A cone round the jets of a sprayer's nozzle, to keep leaves off them and side wind out.

- The nozzle body ends in an M30 thread, 10 mm long, rising from a flat shoulder 42 mm across.
- A spray cap, 42 mm across, 15 mm high and 10 mm deep inside, screws onto that thread and clamps this part against the shoulder. The cap's own rubber seal is 2.5 mm thick, lies between the thread's end and the cap, and should end up squeezed to 2 mm.
- Seven fine jets leave the cap's face, the outer ones 11 mm from the axis. The spray spreads and must not hit the cone.
- It is knocked by branches, wetted with pesticide and stands in the sun.
- 1,000 a year.

The seal fixes the floor: at 2 mm thick, it lets the cap stop on it just when the rubber has its squeeze. The hole is about 30.5 mm, an easy fit over the thread.

From there the wall opens from 58 to 70 mm across and ends in a lip of 80. Total length is 33 mm, so the cone stands 16 mm past the cap's face, enough to hold a leaf off. The outer jets have about 22 mm of room to spread before the lip.

I mould it in UV-stabilised polypropylene, which shrugs off the chemicals and gives when a branch hits it. The plain grade won't do: the sun makes it brittle, and then a branch cracks it. The wall is 2 mm like the floor, so it cools evenly. Eighteen thin ribs inside stiffen it and fade toward the mouth, clear of the spray. The cone's own taper is its draft.

The part in CadQuery (millimetres):

```python
"""Shroud."""

import cadquery as cq

SHROUD_L = 33
SHROUD_BASE_R = 29
SHROUD_MOUTH_R = 35
SHROUD_LIP_R = 40
SHROUD_WALL = 2
SHROUD_RIBS = 18
SPRAY_THREAD = 30


def turned(*points):
    """A (radius, z) outline revolved about z."""
    return cq.Workplane("XZ").polyline(points).close().revolve(360, (0, 0, 0), (0, 1, 0))


def shroud_inside():
    """(radius, z) from the floor's hole to the mouth."""
    return [
        (SPRAY_THREAD / 2 + 0.3, SHROUD_WALL),
        (SHROUD_BASE_R - SHROUD_WALL, SHROUD_WALL),
        (SHROUD_MOUTH_R - SHROUD_WALL, SHROUD_L - 4),
        (SHROUD_LIP_R - 2.5, SHROUD_L),
    ]


inside = shroud_inside()
shroud = turned(
    *inside,
    (SHROUD_LIP_R, SHROUD_L),
    (SHROUD_LIP_R - 0.05, SHROUD_L - 1.5),
    (SHROUD_MOUTH_R, SHROUD_L - 5),
    (SHROUD_BASE_R, 1.5),
    (SHROUD_BASE_R - 1.5, 0),
    (SPRAY_THREAD / 2 + 0.2, 0),
)

rib = (
    cq.Workplane("XY", origin=(0, 0, 1))
    .center(SHROUD_MOUTH_R - 5, 0)
    .rect(14, 1.6)
    .extrude(SHROUD_L - 5, taper=0.6)
    .intersect(
        turned(
            (inside[1][0] - 2.5, 1),
            (inside[1][0] + 0.5, 1),
            (inside[2][0] + 0.5, inside[2][1] - 1),
            (inside[2][0] - 0.8, inside[2][1] - 1),
        )
    )
)
for i in range(SHROUD_RIBS):
    shroud = shroud.union(rib.rotate((0, 0, 0), (0, 0, 1), i * 360 / SHROUD_RIBS))

result = shroud
```
